A compression spring presses each drive wheel of a guided tug to the floor. A screw sets its preload, and this part passes the screw's thrust into the spring's end.

- Spring: 45 mm outside, 5.5 mm wire, closed ends.
- Force: 655 N with the tug level, about 750 N with the wheel fully raised.
- Screw: M12, pushing along the spring's axis with its plain tip; it turns while it is set.
- Keep spring and screw on one axis, also when the spring's far end moves a few millimetres sideways with the wheel.
- Damp floors; 120 a year.

A flat washer would carry the thrust but could wander off the screw. So both faces locate something.

Toward the spring, a 33 mm spigot enters the 34 mm coil by 10 mm. The 1 mm of play lets the spring lean a little, and a chamfer leads it on. The flange is 48 mm across, so the whole 45 mm end coil bears on it.

Toward the screw, a flat-bottomed recess of 12.5 mm, 5 mm deep, holds the tip. The tip turns in it without turning the spring. At 750 N, the pressure under a full 12 mm tip is under 7 MPa. Flange and spigot together leave 15 mm of steel beneath it.

All features are round and share one axis, so it is turned from bar. The load is low and nothing is welded, which allows free-cutting steel. Zinc plating keeps off rust.

CAD program (CadQuery, mm):

```python
"""Spring cup. The adjusting screw's tip stands in its recess."""

import cadquery as cq

SPRING_D = 45
SPRING_WIRE = 5.5
SEAT_D = 48
SEAT_SPIGOT = 10
CUP_T = 10
CUP_BORE = 12.5
CUP_DEEP = 5

spigot = SPRING_D - 2 * SPRING_WIRE - 1
result = (
    cq.Workplane("XY")
    .circle(SEAT_D / 2)
    .extrude(CUP_T)
    .faces("<Z")
    .edges()
    .chamfer(1)
    .union(
        cq.Workplane("XY", origin=(0, 0, CUP_T))
        .circle(spigot / 2)
        .extrude(SEAT_SPIGOT)
        .faces(">Z")
        .edges()
        .chamfer(1)
    )
    .cut(cq.Workplane("XY").circle(CUP_BORE / 2).extrude(CUP_DEEP))
)
```
